- Holds the inner ring of a crossed roller bearing on the output flange of a robot wrist joint.
- Datum: the bearing's rear face; depths run rearward.
- Output flange: 7075 aluminium with a male M30 × 0.5 thread that ends at 2 mm. The reducer's cup is screwed to that end face, so nothing may stand beyond it.
- Bearing inner ring: 30 mm bore, flat out to 34.5 mm. The fixed outer ring's face begins at 36.5 mm and must not be touched.
- A fixed ring with a 36.2 mm bore surrounds this part, and is fitted after it.
- Tightening torque 20 N m, from behind.
- In service the bearing sees 5 N m of tilt.
- Runs in grease. 600 a year.

There are 2 mm of depth and 3 mm of radius to work in, so the part is a plain ring nut with M30 × 0.5 through its whole thickness: four turns, of which the chamfers leave a little over three.

At 20 N m it clamps with roughly 20/(0.2 × 0.030) = 3.3 kN. A tilt of 5 N m on the 35.5 mm roller circle asks for about 4 × 5/0.0355 = 560 N, so the inner ring doesn't lift.

The outside is 35 mm. That covers the inner ring's face and stays 0.6 mm clear of the fixed ring around it. A hexagon won't fit, so four notches, 1 mm deep, take a pronged socket. Each prong pushes with 20/(4 × 0.017) = 294 N on about 2 mm², or 147 MPa. Soft metal could burr there and shed chips into the bearing's grease, hence 42CrMo4. The nut is turned and the notches are cut afterwards. Edges are broken by only 0.1 mm, to keep the thread's length.

CAD program (build123d, mm):

```python
"""Small inner clamp. z = 0 is the joint's mounting face; the bearing's rear face lies at z = -6, and rearward is -z."""

import math
from dataclasses import dataclass
from build123d import *

LEAD_IN = 0.3
LIP = 1  # before a motor bearing
CLAMP_GAP = 0.25  # between the joint's housing and the fixed ring that surrounds this nut
CLAMP_NOTCHES, CLAMP_NOTCH = 4, (3, 1)  # for the socket that tightens the inner clamp, a ring nut: diameter of the round cut (2.8 wide at the rim), depth
SPLINE_T = 3
PILOT, GLAND, CORD = 2, 0.8, 1  # the length of each pilot in the stack, O-ring room, O-ring cord
BALL_W = 4
BULKHEAD = 1.5
SEAL_W = 3
PIN_BEYOND = 1.5
OUTPUT_GAP = 1.4
ENCODER_ROOM = 4.4
STANDOFF = (4, 8, 3)


@dataclass(frozen=True)
class Module:
    od: int
    pcd: float  # mounting threads, tie screws and stack pins
    flange: float
    flange_pcd: float
    race: tuple  # crossed roller bearing: bore, outside, width
    lip: float  # before it
    clamp: float  # thickness of the ring nut on its inner ring
    size: int  # of the strain wave set
    pitch_d: float
    cup: float  # length of the flexspline
    teeth_w: float
    boss: tuple  # flexspline: bore, bolt circle, outside
    cup_screws: int  # a pin stands after every second one
    o_ring: int
    tube: int  # outside; the wall is 1
    ball: tuple  # motor bearings: number, bore, outside
    stator: tuple  # bore, outside, length
    rotor: tuple
    overhang: float  # of the windings
    slots: int
    poles: int
    brake: tuple  # outside, length
    tie: tuple  # screw, length
    pin: tuple  # the two that carry the circular spline's torque: diameter, length
    torque: tuple  # rated, peak: the motor's, times the ratio, at 54 to 65 % efficiency
    motor: str
    holding: float  # of the brake, N m
    grams: tuple  # crossed roller bearing, strain wave set, stator, rotor, brake

    body_d = property(lambda m: m.od - 0.6)
    race_d = property(lambda m: (m.race[0] + m.race[1]) / 2)
    boss_d = property(lambda m: m.ball[2] + 3)
    tail_d = property(lambda m: m.ball[1] - 0.2)
    hub_thread = property(lambda m: m.ball[1] - 1)
    race_back = property(lambda m: -m.lip - m.race[2])
    ring_front = property(lambda m: m.race_back - PILOT)
    housing_back = property(lambda m: m.ring_front + CLAMP_GAP)
    cup_top = property(lambda m: m.race_back - m.clamp)
    cup_end = property(lambda m: m.cup_top - m.cup)
    spline_back = property(lambda m: m.cup_end + PILOT)
    spline_front = property(lambda m: m.spline_back + SPLINE_T)
    pin_front = property(lambda m: m.spline_back - PIN_BEYOND + m.pin[1])
    shaft_front = property(lambda m: m.cup_end + m.teeth_w - SEAL_W / 2)
    gland_d = property(lambda m: m.o_ring + 2 * CORD + 0.2)
    bulkhead = property(lambda m: m.cup_end - GLAND)
    ball_front = property(lambda m: m.bulkhead - LIP)
    stack_front = property(lambda m: m.bulkhead - BULKHEAD - 1 - m.overhang)
    stack_back = property(lambda m: m.stack_front - m.stator[2])
    winding_end = property(lambda m: m.stack_back - m.overhang)
    ball_rear = property(lambda m: m.stack_back - 0.7 - BALL_W)
    cap_face = property(lambda m: m.winding_end - 0.6)
    cap_seat = property(lambda m: m.cap_face - PILOT)
    brake_back = property(lambda m: m.cap_seat - m.brake[1])
    shaft_end = property(lambda m: m.brake_back - 0.4)
    board_seat = property(lambda m: m.brake_back - ENCODER_ROOM)
    cap_back = property(lambda m: m.board_seat + STANDOFF[1])
    ring_face = property(lambda m: m.board_seat + OUTPUT_GAP)


SMALL = Module(od=50, pcd=45, flange=36, flange_pcd=31, race=(30, 41, 5), lip=1, clamp=2, size=14, pitch_d=35.6, cup=11, teeth_w=4.5, boss=(12, 17, 23), cup_screws=6,
               o_ring=38, tube=10, ball=(6702, 15, 21), stator=(25.5, 40, 8), rotor=(17, 24.7), overhang=3.6, slots=12, poles=14, brake=(36, 7.5), tie=(2.5, 40), pin=(2.5, 16),
               torque=(5.4, 19), motor="40 x 8, bore 17, 0.1 N m at 0.9 A, 0.3 N m at 2.7 A, 48 V 31 W", holding=0.12, grams=(20, 64, 58, 16, 42))


def sin(degrees):
    return math.sin(math.radians(degrees))


def cos(degrees):
    return math.cos(math.radians(degrees))


def circle_of(diameter, count, start=0.0):
    """Points on a bolt circle."""
    return [(diameter / 2 * cos(start + 360 * k / count), diameter / 2 * sin(start + 360 * k / count)) for k in range(count)]


def chamfered(profile):
    """A turned profile of (diameter, z) or (diameter, z, chamfer) as points (radius, z)."""
    points, out = [Vector(p[0] / 2, p[1]) for p in profile], []
    for k, (p, given) in enumerate(zip(points, profile)):
        beside = (points[k - 1], points[(k + 1) % len(points)])
        out += [p + (q - p).normalized() * given[2] for q in beside] if len(given) > 2 else [p]
    return [(p.X, p.Y) for p in out]


def turned(profile):
    """The profile revolved about z."""
    with BuildPart() as part:
        with BuildSketch(Plane.XZ):
            with BuildLine():
                Polyline(*chamfered(profile), close=True)
            make_face()
        revolve(axis=Axis.Z)
    return part.part


def ring(bore, outside, top, bottom, edge=LEAD_IN):
    """The profile of a plain ring with broken edges."""
    return [(bore, top, edge), (outside, top, edge), (outside, bottom, edge), (bore, bottom, edge)]


def pierced(profile, *patterns):
    """A turned piece with patterns of through holes (points, diameter)."""
    with BuildPart() as piece:
        add(turned(profile))
        for points, d in patterns:
            with Locations(*points):
                Hole(d / 2)
    return piece.part


def inner_clamp_profile(m):
    return ring(m.race[0], m.race_d - 0.5, m.race_back, m.cup_top, 0.1)


def clamp_notches(m):
    return circle_of(m.race_d - 0.5 + CLAMP_NOTCH[0] - 2 * CLAMP_NOTCH[1], CLAMP_NOTCHES, 45)


m = SMALL

result = pierced(inner_clamp_profile(m), (clamp_notches(m), CLAMP_NOTCH[0]))
```
